A magnet ring has to turn with a motor shaft so that sensors round it can read the angle. This part carries it. Lengths run rearward from the shaft's shoulder.

- Shaft: 10.98 mm across, 6 mm long behind a shoulder of 11.98 mm; up to 4,500 rpm, both ways.
- Magnet ring: 24 mm outside, 19 inside, 3 long, front face at 0. It is brittle, and nothing may divert its field.
- Circuit board: fixed, from 2.8 to 3.8, with a 24.6 mm bore. The part goes in through it from the rear, after the board is fitted.
- A 3 mm slot from the board's rim to its bore is the only way in for a straight driver.
- The next fixed piece starts at 7.
- It must come off again for repairs; -10 to 50 °C, 1,000 a year.

Aluminium leaves the ring's field alone, so the hub is turned from 6061-T6 and cross-tapped.

- The front 3 mm is an 18.96 mm seat. It leaves 0.04 mm for glue, which holds the brittle ring without pressing on it.
- Behind it, the hub steps up to 24 mm, flush with the ring. The step backs the ring, and hub and ring pass the board's bore with 0.3 mm a side.
- The bore is 11 mm, a slip fit on the shaft, and the front face stops on the shoulder. That sets the ring's place without measuring.
- Three M1.6 set screws at 120° hold it and can be loosened again. They are of A2 stainless steel, as plain steel only 0.7 mm behind the ring would divert its field. They lie at 4.5 mm, in the solid rear half. Each is turned to the board's slot in its turn.
- At 6 mm long, the hub stays 1 mm clear of the next piece.

CAD program (build123d, mm):

```python
"""Motor encoder hub."""

from build123d import *

class R(float):
    """A corner's radius in a turned outline."""


def spaced(count, first=0):
    return [first + k * 360 / count for k in range(count)]


BOND = 0.04  # play of a glued seat
EDGE = 0.2  # broken edge
LEAD = 0.3  # lead-in of a seat
BIG_LEAD = 0.5
SET_M = 1.6
HUB_D, HUB_L, HUB_SEAT_D, RING_W = 24, 6, 19, 3
SET_SCREWS, SET_AT = spaced(3), 4.5
SHAFT_END_D = 11
HUB_OUTSIDE = [(HUB_SEAT_D - BOND, 0, BIG_LEAD), (HUB_SEAT_D - BOND, RING_W), (HUB_D, RING_W, EDGE), (HUB_D, HUB_L, BIG_LEAD)]
MOTOR_HUB_INSIDE = [(SHAFT_END_D, 0, EDGE), (SHAFT_END_D, HUB_L, LEAD)]
DOWN = (Align.CENTER, Align.CENTER, Align.MAX)


def section(outside, inside):
    """Half the section of a turned piece, between its two outlines."""
    corners = outside + inside[::-1]
    with BuildSketch(Plane.XZ) as sketch:
        Polygon(*[(d / 2, z) for d, z, *_ in corners], align=None)
        for d, z, size in (corner for corner in corners if len(corner) == 3):
            vertex = sketch.vertices().sort_by_distance((d / 2, z, 0))[0]
            if isinstance(size, R):
                fillet(vertex, size)
            else:
                chamfer(vertex, size)
    return sketch.sketch


def on_rear(z, pcd, angles):
    """Places on a face that looks to the rear; their z points out of the face."""
    return [Rot(0, 0, a) * Pos(pcd / 2, 0, z) for a in angles]


def on_rim(z, d, angles):
    return [place * Rot(0, 90, 0) for place in on_rear(z, d, angles)]


inside = MOTOR_HUB_INSIDE

with BuildPart() as hub:
    revolve(section(HUB_OUTSIDE, inside), Axis.Z)
    with Locations(*on_rim(SET_AT, HUB_D, SET_SCREWS)):
        Cylinder(SET_M / 2, HUB_D / 2 - SET_M, align=DOWN, mode=Mode.SUBTRACT)

result = hub.part
```
